- Hangs a small hydraulic grab from its link, lets it turn endlessly, and brings two oil lines into it. 300 a year.
- Heights count from the top face of the distributor, a body 21.5 mm across.
- Distributor: 10 mm bore down to −16.2, with a 0.8 mm lead-in. Ring galleries 1.6 mm wide at −4.6 and −10.7, one for each line. A 1 mm thrust washer lies under the bore's end, with free room below.
- Link: 4 mm level pin at +19.8, in a fork 7 mm wide. Its web lies 9.4 mm from the pin and must stop the swing at 73° each way.
- Supply: two M3 banjos, 5 mm square, sealed by 4.8 mm washers.
- Loads: 32 N hanging, 3.8 N m on the swing stops, oil at up to 60 bar.
- Wet, sandy surroundings.

Bearing, hanger and two separate oil ways fit in one piece, so no joint between them has to hold pressure. I turn it from 7075 aluminium, mill the eye and anodise it, because the spindle runs in oil without a bush.

The spindle is 9.92 mm across. Three grooves, 8.4 mm at the bottom, squeeze 1 mm O-rings by 20% and part the galleries. A circlip groove takes the hanging load through the thrust washer.

Two lengthwise drillings, 2.05 mm wide and 4 mm apart, feed the galleries. Level cross drillings join them to the inlets. Both kinds are drilled from outside and tapped for plugs.

The tongue is 6.6 mm thick, 0.2 mm clear on each side in the fork. Its two feet meet the web flat at 73°: 3.8 N m at about 16 mm is 240 N on 21 mm², or 11 MPa. The 9.4 mm neck then sees about 16 MPa in bending.

CAD program (FreeCAD, mm):

```python
"""Swivel head. Its z = 0 lies 86.2 mm below the distributor's top face, from which the brief counts."""

import math
import FreeCAD as App
import Part
from FreeCAD import Vector

CROSS_Z = 106  # cross pin, through the head's eye
CROSS_LIMIT = 73
SIDE_PLAY = 0.2  # on each side of an eye in its welded fork; also the end float of pins and spindle
LEAD = 0.3  # lead-in chamfer
POINT = 0.3  # a drill's point, in diameters
PITCH = {1.6: 0.35, 2: 0.4, 2.5: 0.45, 3: 0.5, 4: 0.7, 9: 0.5}  # M9 is a fine thread
GROOVE_WIDE = 1.3
GROOVE_DEEP = 0.8
UNION_D = 21.5
UNION_TOP = 86.2
RECESS_TOP = 70
OPEN_ROW = 75.5
CLOSE_GALLERY, OPEN_GALLERY = 81.6, OPEN_ROW  # the upper one lies low, to leave bore on both sides of the top seal
SPINDLE_D, SPINDLE_PLAY, SPINDLE_END, SPINDLE_SEALS = 10, 0.08, 66, (72.6, 78.5, 84)  # anodising takes 0.03 of the play
GALLERY_D = 12.8
THRUST_T = 1
CLIP_GROOVE_D, CLIP_SLOT, CLIP_T = 9.6, 1.1, 1  # DIN 471 10 x 1
HEAD_Z, HEAD_T, HEAD_EYE_R = UNION_TOP + SIDE_PLAY, 5.3, 6.5
HEAD_NECK, HEAD_SHOULDER = (8.7, 4), 95  # centre and radius of the hollow under the eye; the height at which it runs out
HEAD_FOOT = 92  # underside of the two feet that carry the shoulders on to the link's web and end its swing
INLET_Y = 7.3
RISER_X, RISER_PLUG, CROSSWAY_Z, CROSSWAY_PLUG, PLUG_LENGTH, FEED_D = 2, 2.5, 88.2, 2, 3, 1.5  # oil ways
PORT_D, PORT_TAP = 3, (3.7, 4.5)
LINK_GAP = 7
LINK_WEB_AT = 9.4
CROSS_PIN_D = 4
HEAD_EYE_WIDE = LINK_GAP - 2 * SIDE_PLAY


def polar(centre, radius, degrees):
    """A point in the XZ plane."""
    angle = math.radians(degrees)
    return Vector(centre[0] + radius * math.cos(angle), 0, centre[1] + radius * math.sin(angle))


def tangent(a, b):
    """Direction of the outward normal of the line that runs from circle a to circle b."""
    return math.degrees(math.atan2(b[1] - a[1], b[0] - a[0]) - math.acos((a[2] - b[2]) / math.dist(a[:2], b[:2])))


def outline(*circles):
    """A face drawn anticlockwise round circles (x, z, r): r < 0 is a hollow curve, no r a corner."""
    circles = [(*c, 0)[:3] for c in circles]
    normals = [tangent(a, b) for a, b in zip(circles, circles[1:] + circles[:1])]
    edges = []
    for k, circle in enumerate(circles):
        come, leave, r, after = normals[k - 1], normals[k], circle[2], circles[(k + 1) % len(circles)]
        if r:
            turn = (leave - come) % 360 - 360 * (r < 0)
            edges.append(Part.Arc(*(polar(circle, r, come + turn * f) for f in (0, 0.5, 1))).toShape())
        edges.append(Part.LineSegment(polar(circle, r, leave), polar(after, after[2], leave)).toShape())
    return Part.Face(Part.Wire(edges))


def half_section(points):
    """The half section of a turned piece, from (diameter, z) points."""
    corners = [Vector(d / 2, 0, z) for d, z in points]
    return Part.Face(Part.makePolygon(corners + corners[:1]))


def drilled(mouth, way, d, depth):
    """The room of a blind hole."""
    point = Part.makeCone(d / 2, 0, POINT * d, mouth + way * depth, way)
    return Part.makeCylinder(d / 2, depth, mouth, way).fuse(point)


def tapped(mouth, way, d, thread, depth):
    """The room of a blind tapped hole."""
    return drilled(mouth, way, d - PITCH[d], depth).fuse(Part.makeCylinder(d / 2, thread, mouth, way))


def flat_tapped(mouth, way, d, thread, depth):
    """The room of a flat-bottomed tapped hole."""
    core = Part.makeCylinder((d - PITCH[d]) / 2, depth, mouth, way)
    return core.fuse(Part.makeCylinder(d / 2, thread, mouth, way))


def flat_ring(outside, inside, thickness, z):
    base = Vector(0, 0, z)
    return Part.makeCylinder(outside / 2, thickness, base).cut(Part.makeCylinder(inside / 2, thickness, base))


HEAD_TOP = HEAD_Z + HEAD_T
CLIP_Z = RECESS_TOP - THRUST_T - CLIP_T
SPINDLE_GROOVE_D = SPINDLE_D - 2 * GROOVE_DEEP


def on_stop(z):
    """The point at this height of the link's inner web, at the end of the cross swing."""
    angle = math.radians(CROSS_LIMIT)
    return ((LINK_WEB_AT + (CROSS_Z - z) * math.cos(angle)) / math.sin(angle), z)


def eye_outline():
    """The head's tongue, as (x, height): foot, neck and eye."""
    x, r = HEAD_NECK
    half = [on_stop(HEAD_FOOT), on_stop(HEAD_SHOULDER), (x, HEAD_SHOULDER + r, -r)]
    return outline(*half, (0, CROSS_Z, HEAD_EYE_R), *((-c[0], *c[1:]) for c in half[::-1]))


def crossway(side):
    """Mouth on the rim, direction and length of the drilling that joins a riser to its inlet."""
    riser, inlet = Vector(side * RISER_X, 0, CROSSWAY_Z), Vector(0, side * INLET_Y, CROSSWAY_Z)
    way = (inlet - riser).normalize()
    along = side * RISER_X * way.x
    mouth = riser - way * (along + math.sqrt(along ** 2 + (UNION_D / 2) ** 2 - RISER_X ** 2))
    return mouth, way, (inlet - mouth).Length


PLUG_TAP = PLUG_LENGTH + 1
RISER_LENGTH = CROSSWAY_Z + 0.5 - SPINDLE_END
RISERS = ((1, CLOSE_GALLERY), (-1, OPEN_GALLERY))  # side, gallery

d = SPINDLE_D - SPINDLE_PLAY
head = half_section([(0, SPINDLE_END), (d - 2 * LEAD, SPINDLE_END), (d, SPINDLE_END + 3 * LEAD), (d, HEAD_Z), (UNION_D, HEAD_Z),
                     (UNION_D, HEAD_FOOT), (0, HEAD_FOOT)]).revolve(Vector(0, 0, 0), Vector(0, 0, 1), 360)
for y in (HEAD_EYE_WIDE / 2, -HEAD_EYE_WIDE / 2 - UNION_D):
    head = head.cut(Part.makeBox(UNION_D, UNION_D, HEAD_T, Vector(-UNION_D / 2, y, HEAD_TOP)))
for z in SPINDLE_SEALS:
    head = head.cut(flat_ring(GALLERY_D, SPINDLE_GROOVE_D, GROOVE_WIDE, z - GROOVE_WIDE / 2))
head = head.cut(flat_ring(GALLERY_D, CLIP_GROOVE_D, CLIP_SLOT, CLIP_Z))

tongue = eye_outline().extrude(Vector(0, HEAD_EYE_WIDE, 0))
tongue.translate(Vector(0, -HEAD_EYE_WIDE / 2, 0))
tongue = tongue.cut(Part.makeCylinder(CROSS_PIN_D / 2, HEAD_EYE_WIDE, Vector(0, -HEAD_EYE_WIDE / 2, CROSS_Z), Vector(0, 1, 0)))
head = head.fuse(tongue).removeSplitter()

for side, gallery in RISERS:
    mouth, way, length = crossway(side)
    head = head.cut(flat_tapped(Vector(0, side * INLET_Y, HEAD_TOP), Vector(0, 0, -1), PORT_D, *PORT_TAP))
    head = head.cut(tapped(mouth - way, way, CROSSWAY_PLUG, PLUG_TAP + 1, length + 1))
    head = head.cut(tapped(Vector(side * RISER_X, 0, SPINDLE_END), Vector(0, 0, 1), RISER_PLUG, PLUG_TAP, RISER_LENGTH))
    head = head.cut(drilled(Vector(side * SPINDLE_D / 2, 0, gallery), Vector(-side, 0, 0), FEED_D, SPINDLE_D / 2 - RISER_X))

result = head.removeSplitter()
Part.show(result)
```
